Two of these carry the drop gate of a small transport vehicle, and also stop it when it lies open.

Datum: the hinge axis; x forward, y up. The bed's end tube, 20 mm square and of mild steel with a 1.5 mm wall, has its rear face at x 11, from y −10 to 10. Each hinge screw is M10 with a 12 mm shoulder for the gate's eye, and it enters your piece from the side. When shut, the gate's lowest tube, of the same section and steel, has its underside at y 12. Swung back by 90°, that same face stands upright at x −12, from y −16 to 4 with corners rounded by 2 mm, and must rest there.

A 1,000 N person sits on the open gate, 93.5 mm behind the axis, or at worst 165 mm. Outdoor use; 100 a year.

The open gate needs a stop below the axis, so the lug gets a toe with an upright edge at x −12, from y −8 to −16. It meets the tube's face squarely at 90°. The toe sets where the gate comes to rest; a chain at each end of the gate is to carry the sitter.

On the toes alone, the short lever makes the forces large. About 11 mm below the axis, the sitter gives 1,000 × 93.5 / 11 / 2 = 4.3 kN on each lug, and 7.5 kN at worst. On roughly 60 mm² of toe that is 125 MPa, which the toe bears.

The gate's tube does not. At worst about 5.8 kN of the push goes into its lower side, 1.5 mm thick: on the toe's 10 mm that is 385 MPa, and mild steel yields at 235, so the tube dents. So I ask the gate's designer for a chain at each end of the gate, from its top tube to the top of the bed's side wall, taut just as the tube meets the toe. At 45° each chain then carries 0.7 kN, or 1.4 kN if one takes it all; chains and eyes for 2 kN will do. Until they are fitted, nobody may sit on the open gate.

I cut the lug from 10 mm mild steel, which welds to the bed's tube and gives the M10 screw a thread as long as its diameter. Round the hole the plate has a 10 mm radius, so at least 5 mm of steel remains, and its top stays 2 mm below the shut gate. The root is 20 mm high, like the tube. The thread is cut by tapping, and paint follows welding.

The model, in build123d:

```python
"""Gate lug. About the hinge's axis, x forward and y up; the open gate's low rail bears on the toe."""

from build123d import *

BED_Z = 515
TUBE = 20
BASE_L = 906
FLOOR_T = 2
FLOOR_Z = BED_Z + TUBE + FLOOR_T
LUG_T = 10
HINGE_Y = -464
HINGE_Z = 525
HINGE_TOE = 16
HINGE_SCREW = (10, 12, 10, 16, 18)

root, sill = -BASE_L / 2 - HINGE_Y, FLOOR_Z - HINGE_Z
with BuildPart() as lug:
    with BuildSketch():
        Polygon((root, TUBE / 2), (0, TUBE / 2), (-TUBE / 2, 0), (-sill, -HINGE_TOE / 2), (-sill, -HINGE_TOE), (0, -HINGE_TOE), (root, -TUBE / 2), align=None)
        Circle(TUBE / 2)
        Circle(HINGE_SCREW[0] / 2, mode=Mode.SUBTRACT)
    extrude(amount=LUG_T / 2, both=True)

result = lug.part
```
